The base of a robot arm is open underneath, below a motor. The opening has to be closed against chips and coolant that run across the table.

Interfaces, centred on the base's vertical axis:
- a round recess, 136 mm across, whose flat floor lies 7 mm above the table
- the opening in that floor, 104 mm across
- six M4 threads on a 122 mm circle, the first at 30°
- a gasket, 0.8 mm thick when tightened
- the motor's end, 6 mm above the recess floor

Neither the closure nor its screws may touch the table. It carries no load except the gasket's pressure, and it comes off only when the motor is serviced. 300 a year.

Nothing here needs a third dimension, so the closure is a flat disc, laser cut from 1.5 mm 5052-H32 sheet. The alloy resists coolant.

At 134 mm across, the disc has 1 mm of play all round in the recess and covers the opening by 15 mm, wide enough for the gasket and the screws. Six 4.5 mm holes match the threads, with 6 mm from their centres to the edge.

Height is the one tight limit. Gasket and sheet take 2.3 mm of the 7 mm, which leaves 4.7 mm for the heads. Low button-head M4 screws, about 2.2 mm high, stay 2.5 mm off the table, so no countersinks are needed.

CAD program (CadQuery, mm):

```python
"""Bottom plate."""

import cadquery as cq

CLEAR = {3: 3.4, 4: 4.5, 5: 5.5, 6: 6.6, 8: 9, 10: 11}

BOTTOM_D, BOTTOM_THICK = 134, 1.5

result = (
    cq.Workplane("XY")
    .circle(BOTTOM_D / 2)
    .extrude(BOTTOM_THICK)
    .polarArray(122 / 2, 30, 360, 6)
    .circle(CLEAR[4] / 2)
    .cutThruAll()
)
```
